Behind its clamping bracket, a routing spindle needs a body that joins barrel, release cylinder, connector and sealing air. Positions run rearward from the barrel's end face.

- Barrel: 33 mm across up to -8.5 mm, an air groove to -6 mm, then M32 x 0.75 to 0. Air at 1 bar must reach the groove from an M5 fitting with a 3.5 mm stud.
- Bearing sleeve: 25.98 mm across; its 30.5 mm flange rests at 8.5 mm.
- Cylinder liner: 34.85 mm across, front face at 23 mm, sealed by its own O-ring.
- Cylinder: 49 mm across, meets the housing at 26.5 mm. Six M3 screws on a 41 mm circle reach 6.2 mm in and hold 917 N at 6 bar.
- Connector: 24 mm square, centred at -0.5 mm, four M2.5 screws on a 19 mm square, 28 mm high. Limit: 55 mm from the axis.
- At its 15 mm opening: a 6.2 mm lead grommet with a 7 x 1.5 mm rim, and an M2.5 earth screw.
- Body: at most 55 mm across; 1,000 a year.

The body is 49 mm across, like the cylinder. The M3 threads then have 1.5 mm of metal towards the 35 mm liner bore and 2.5 mm outside. Each screw holds 917 / 6 = 153 N.

At the front, a 33.04 mm bore centres the barrel before the thread draws it against a step. An O-ring groove ahead of the barrel's air groove keeps the air from escaping forward. Locking compound in the M32 thread keeps it from escaping rearward. The M5 port has a flat spot face for its gasket, and a 2 mm hole leads on into the groove. Behind the barrel a 26.2 mm bore lets the sleeve through and ends in the step for its flange.

The connector's seat is milled 21 mm from the axis, which puts its top at 49 mm. The 6 mm lead hole squeezes the grommet by 0.2 mm, and a counterbore takes the rim. The earth screw has its own thread beside it.

Aluminium 6061 keeps the mass low and is quickly turned, milled and tapped. A 10 µm nickel coat protects it and conducts under the earth terminal, where anodising would insulate.

CAD program (build123d, mm):

```python
"""Housing. z runs rearward from its front face, so the barrel's end face lies at z = 15.5; the Z_ constants count from the shaft's nose."""

from build123d import *

Z_HOUSING = 108
Z_CYLINDER = 150
BARREL_D, HOUSING_D = 33, 49  # the barrel is h6, for a water-cooled 33 mm spindle bracket
EDGE = 0.3
M2_5, M3, M5 = (2.5, 0.45), (3, 0.5), (5, 0.8)  # threads: diameter, pitch
BARREL_THREAD = (32, 0.75)
GLAND_W = 2
GLAND_DEPTH = 1.25
Z_BARREL_END = 123.5
Z_FLANGE = 132
STATOR_OD = 26
LINER_D = 35
Z_LINER = 146.5
TIES = 6
TIE_CIRCLE = 41
TIE_START = 30
TIE_TAP = 7.5
Z_GALLERY = 115
GALLERY_W = 2.5
SPOT_D = 10
PORT_TAP = 4.7
PORT_D = 2
Z_ELBOW = 116.5
ELBOW_ANGLE = -50
ELBOW_SEAT = 23.9
Z_CONNECTOR = 123
BLOCK = 24
BLOCK_SEAT = 21
BLOCK_H = 7
SCREW_SQUARE = 19
BLOCK_TAP = 4.7
LEADS_AT = (4.3, 2)
LEAD_HOLE = 6
GROMMET_SEAT = 7
GROMMET_RIM = 1.5
EARTH_ON = (2.4, -3.6)
EARTH_TAP = 4.4


def steps(start, *rows, inside=False):
    """Points (diameter, z) of a turned outline from rows (diameter or a cone's two, end station, front chamfer, rear chamfer)."""
    points, z, way = [], 0, 2 if inside else -2
    for d, end, front, rear in [(*row, 0, 0)[:4] for row in rows]:
        (a, b), end = d if isinstance(d, tuple) else (d, d), end - start
        points += [(a + way * front, z), (a, z + front), (b, end - rear), (b + way * rear, end)]
        z = end
    return list(dict.fromkeys((round(d, 3), round(z, 3)) for d, z in points))


def bores(start, *rows):
    return steps(start, *rows, inside=True)


def core_hole(thread):
    return round(thread[0] - thread[1], 2)


Z_BARREL_THREAD = Z_GALLERY + GALLERY_W
Z_BARREL_SEAL = 109.5
Z_BARREL_THREAD_END = Z_BARREL_END - 1.5
HOUSING_OUT = steps(Z_HOUSING, (HOUSING_D, Z_CYLINDER, 0.5, 0.4))
HOUSING_IN = bores(Z_HOUSING, (BARREL_D + 0.04, Z_BARREL_SEAL, EDGE), (BARREL_D + 2 * GLAND_DEPTH, Z_BARREL_SEAL + GLAND_W), (BARREL_D + 0.04, Z_BARREL_THREAD),
                   (BARREL_THREAD[0], Z_BARREL_THREAD_END), (BARREL_THREAD[0] + 0.4, Z_BARREL_END), (STATOR_OD + 0.2, Z_FLANGE, 0, 0.5), (33, Z_LINER), (LINER_D, Z_CYLINDER, 0, 0.5))
UP, DOWN = (Align.CENTER, Align.CENTER, Align.MIN), (Align.CENTER, Align.CENTER, Align.MAX)


def section(outside, inside=None):
    """Half the section of a round piece."""
    inside = inside or [(0, outside[0][1]), (0, outside[-1][1])]
    with BuildSketch(Plane.XZ) as sketch:
        Polygon(*[(d / 2, z) for d, z in outside + inside[::-1]], align=None)
    return sketch.sketch


def side(radius, z, angle=0):
    """A place on the side of the spindle: its z points outward, its x rearward."""
    return Rot(0, 0, angle) * Plane((radius, 0, z), x_dir=(0, 0, 1), z_dir=(1, 0, 0)).location


def tapped(thread, depth):
    """A blind thread with the drilled hole under it."""
    Cylinder(thread[0] / 2, depth, align=DOWN, mode=Mode.SUBTRACT)
    Cylinder(core_hole(thread) / 2, depth + 1.6 * thread[1], align=DOWN, mode=Mode.SUBTRACT)


with BuildPart() as housing:
    revolve(section(HOUSING_OUT, HOUSING_IN), Axis.Z)
    with Locations(side(BLOCK_SEAT, Z_CONNECTOR - Z_HOUSING)):  # seat of the connector block
        Box(BLOCK + 0.2, HOUSING_D, BLOCK_H, align=UP, mode=Mode.SUBTRACT)
        with GridLocations(SCREW_SQUARE, SCREW_SQUARE, 2, 2):
            tapped(M2_5, BLOCK_TAP)
        with Locations(EARTH_ON):
            tapped(M2_5, EARTH_TAP)
        with Locations(LEADS_AT):
            CounterBoreHole(LEAD_HOLE / 2, GROMMET_SEAT / 2, GROMMET_RIM, 10)
    with Locations(side(ELBOW_SEAT, Z_ELBOW - Z_HOUSING, ELBOW_ANGLE)):  # M5 sealing air port
        Cylinder(SPOT_D / 2, 2, align=UP, mode=Mode.SUBTRACT)
        tapped(M5, PORT_TAP)
        Hole(PORT_D / 2, 10)
    with Locations((0, 0, Z_CYLINDER - Z_HOUSING)), PolarLocations(TIE_CIRCLE / 2, TIES, TIE_START):
        tapped(M3, TIE_TAP)

result = housing.part
```
